- Joins one leg of a driverless reach truck to the housing round its drive wheel. 200 a year, left and right.
- Positions are from the truck's centre line (x) and the floor (z).
- In front: the leg's end, x 479 to 830, z 50 to 340.
- Passing through to the rear: a rail channel, 146 × 57 mm with 19 mm walls, back of its web at x 518, top at z 281; under it, down to z 50, a keel plate and a floor tie that end at the same x. The rail ends 262 mm behind the part.
- Behind: an upright plate, x 412 to 437, z 281 to 453; a level plate, z 281 to 300, 172 mm deep and welded to the rail's top; the housing's outer wall, outer face x 950, z 50 to 505.
- Above z 453 a cabinet wall, outer face x 421.5, runs forward to 3 mm short of the leg's end.
- A plastic hood comes down just behind it to z 505.
- A 16 mm cable passes at x 680, z 215.
- Load from the leg: up to about 6 kN·m of upright bending, and some sideways bending in braking.
- Indoors; nothing below z 45 or beyond x 1,000.

The part has to close the housing and spread the leg's bending into three plates behind it, so it is one flat plate square to the leg. I plasma cut it from 12.7 mm S355 and weld it in. Flat and without bends, the same piece turned round serves the other side.

Its inner edge follows the neighbours. It runs up the floor tie, the keel and the back of the rail's web at x 518, steps inward over the rail at z 281 to meet the upright plate at x 412, and steps out again at z 453 to leave 1 mm beside the cabinet wall. The level plate backs it 40 mm below the leg's top. Behind the leg's foot there is no such plate, so the bending must not hang on this part alone: the rail runs through beside it, and with a section modulus of 148 cm³ would bear all 6 kN·m at about 40 MPa. But the rail ends 262 mm behind this part, and only the level plate holds it to the housing there. Over that plate's 172 mm, 6 kN·m makes a pair of forces of about 35 kN, one up and one down. Whether the level plate and its welds bear them is still to be worked out.

The top edge slopes from z 505 at the outside to z 587 at the inside, and so laps in front of the hood's lower edge. A 60 mm hole passes the cable. It is the only opening, and leads into the leg; one beside the leg would leave the housing open. The plate also stays whole along the upright plate, where the fillet weld needs the room.

CAD program (CadQuery, mm):

```python
"""Housing front."""

import cadquery as cq

T10 = 9.53
T13 = 12.7
HALF_WIDTH, HALF_TRACK, HALF_GAP, GROUND = 950, 680, 461, 50
HOUSING_Z, HOUSING_PEAK_Z, DECK_Z = 505, 587, 453
BAY_X = 412  # half the room between the cabinet's wings
RAIL_H = 146.05
RAIL_W = 57.15
RAIL_Z = 208
RAIL_BACK, RAIL_TOP = HALF_GAP + RAIL_W, RAIL_Z + RAIL_H / 2
LEG_CABLE = (HALF_TRACK, 215)
WING_OUT = BAY_X + T10

result = (
    cq.Workplane("XZ")
    .polyline([
        (RAIL_BACK, GROUND),
        (HALF_WIDTH, GROUND),
        (HALF_WIDTH, HOUSING_Z),
        (WING_OUT + 1, HOUSING_PEAK_Z),
        (WING_OUT + 1, DECK_Z),
        (BAY_X, DECK_Z),
        (BAY_X, RAIL_TOP),
        (RAIL_BACK, RAIL_TOP),
    ])
    .close()
    .pushPoints([LEG_CABLE])
    .circle(60 / 2)  # the only opening; it leads into the leg
    .extrude(-T13)
)
```
